- Top member of a deck chair's back frame, and the handle by which people lift the chair and change its recline (about 50 N).
- Datum: centre of the mortises in the side rails. These are round-ended, 25 mm high, 10 mm wide and 15 mm deep; the rails' inner faces are 487 mm apart, and the rails end 34 mm above the datum.
- A cross bar's upper edge lies 33 mm below the datum. The fabric seat's end, 2.2 mm thick when flat, is fed between that bar and this part; a 19 mm rod in it then bears on both from behind.
- Cloth pull: up to 1,170 N, spread over 435 mm.
- Sun, rain, bare hands and necks.
- 20,000 a year.

This part closes a slot and has to feel good in the hand. Its lower edge is straight and 28 mm below the mortise centres, which leaves 5 mm for the cloth and far too little for the rod.

The blank is acacia, 20 mm thick. It is 56 mm high at the ends and rises in one plain arc to 64 mm in the middle, 2 mm above the ends of the side rails. If the whole cloth pull bent it the thin way, 79 N m over 56 x 20² / 6 mm³ would be 21 MPa, so strength isn't the limit here.

The blank is sawn and tenoned while its edges are still straight, and then the arch is routed. A 3 mm radius runs along all four long edges, for the hands and the cloth. The tenons are 24.8 x 9.8 x 14 mm.

The part in CadQuery (millimetres):

```python
"""Head rail: x points up from the mortise centres, and z runs across the chair from its middle."""

import cadquery as cq

RAIL_T = 20
EDGE_R = 3
SEAT_SPAN = 442
WASHER_T = 2
GAP = WASHER_T + 0.5  # a washer and 0.5 of play between each side rail of the back and the seat rail inside it
BACK_SPAN = SEAT_SPAN + 2 * (RAIL_T + GAP)
BAR_T = 20
HEAD_W, HEAD_ARCH = 56, 8
MORTISE_W = 25
MORTISE_T = 10
TENON_L = 14
TENON_PLAY = 0.2


def tenons(span):
    return (
        cq.Workplane("XY")
        .slot2D(MORTISE_W - TENON_PLAY, MORTISE_T - TENON_PLAY)
        .extrude(span / 2 + TENON_L, both=True)
    )


x, z = HEAD_W / 2, BACK_SPAN / 2
head = (
    cq.Workplane("XZ")
    .moveTo(x, z)
    .lineTo(-x, z)
    .lineTo(-x, -z)
    .lineTo(x, -z)
    .threePointArc((x + HEAD_ARCH, 0), (x, z))
    .close()
    .extrude(BAR_T / 2, both=True)
    .edges()
    .filter(lambda e: e.Length() > z)
    .fillet(EDGE_R)
    .union(tenons(BACK_SPAN))
)

result = head
```
